Behind each of a grill's two hot plates, something must keep radiant heat off the housing and the wiring. One design serves both plates: 600,000 a year. Millimetres from the middle of the heater loop, y toward the hinge.

- Plate posts at x ±103, y ±64, with 6.6 mm spigots. The housing's seats press against the posts there.
- The heater loop is 180 × 110; its channel ends 6.8 mm short of the posts' seating plane.
- Terminals that must stay free: heater tabs at x ±12, y 55; an earth screw at x −31.5, y 38; thermostat tabs within 10 mm of x 71, y 36; fuse leads at x −69, y −1 and 45.
- In the base, the cord's end and its crimps lie within x ±41, y 100 to 120, and need cover too.
- Beyond y 90 only x ±46 is free.

Bright aluminium reflects radiant heat, and a flat sheet needs only one stroke of a compound die. I take 3003-H14, 0.3 mm thick.

The sheet is 224 × 146 mm, which covers the heater loop but for its ends, and reaches 9 mm past the posts. Four 7.2 mm holes drop over the spigots, and the housing's seats clamp the sheet, so it needs no fasteners of its own.

A 108 × 46 mm window frees the heater tabs and the earth screw. The thermostat's tabs get a 26 mm hole and the fuse's leads a 14 × 58 mm slot; separate openings leave more of the sheet in place. A tongue 86 mm wide runs out to y 122 over the cord's end, 3 mm clear of the limit on each side. On the other plate the tongue has no work, but one blank for both saves a die.

The part in CadQuery (millimetres):

```python
"""Heat shield. Its tongue roofs the cord's end in the base; the windows clear the terminals, the thermostat and the fuse's leads."""

import math

import cadquery as cq

loop_w = 180
loop_l = 110
loop_r = 25
post_pitch = (206, 128)
thermostat_to_heater = 17
fuse_at = (-69, 22)
shield_size, shield_tongue, shield_t, shield_corner, shield_hole = (224, 146), (86, 49), 0.3, 8, 7.2
shield_window, window_y, thermostat_window, fuse_window = (108, 46), 43, 26, (14, 58)
thermostat_offset = (loop_r - thermostat_to_heater) * math.cos(math.radians(45))
thermostat_at = (loop_w / 2 - loop_r + thermostat_offset, loop_l / 2 - loop_r + thermostat_offset)  # in the loop's corner, clear of the heater's cold end

result = (
    cq.Workplane("XY")
    .rect(*shield_size)
    .extrude(shield_t)
    .moveTo(0, (shield_size[1] + shield_tongue[1]) / 2)
    .rect(*shield_tongue)
    .extrude(shield_t)
    .moveTo(0, window_y)
    .rect(*shield_window)
    .cutBlind(shield_t)
    .edges("|Z")
    .fillet(shield_corner)
    .pushPoints([fuse_at])
    .slot2D(fuse_window[1], fuse_window[0], 90)
    .cutBlind(shield_t)
    .rarray(*post_pitch, 2, 2)
    .circle(shield_hole / 2)
    .cutBlind(shield_t)
    .pushPoints([thermostat_at])
    .circle(thermostat_window / 2)
    .cutBlind(shield_t)
)
```
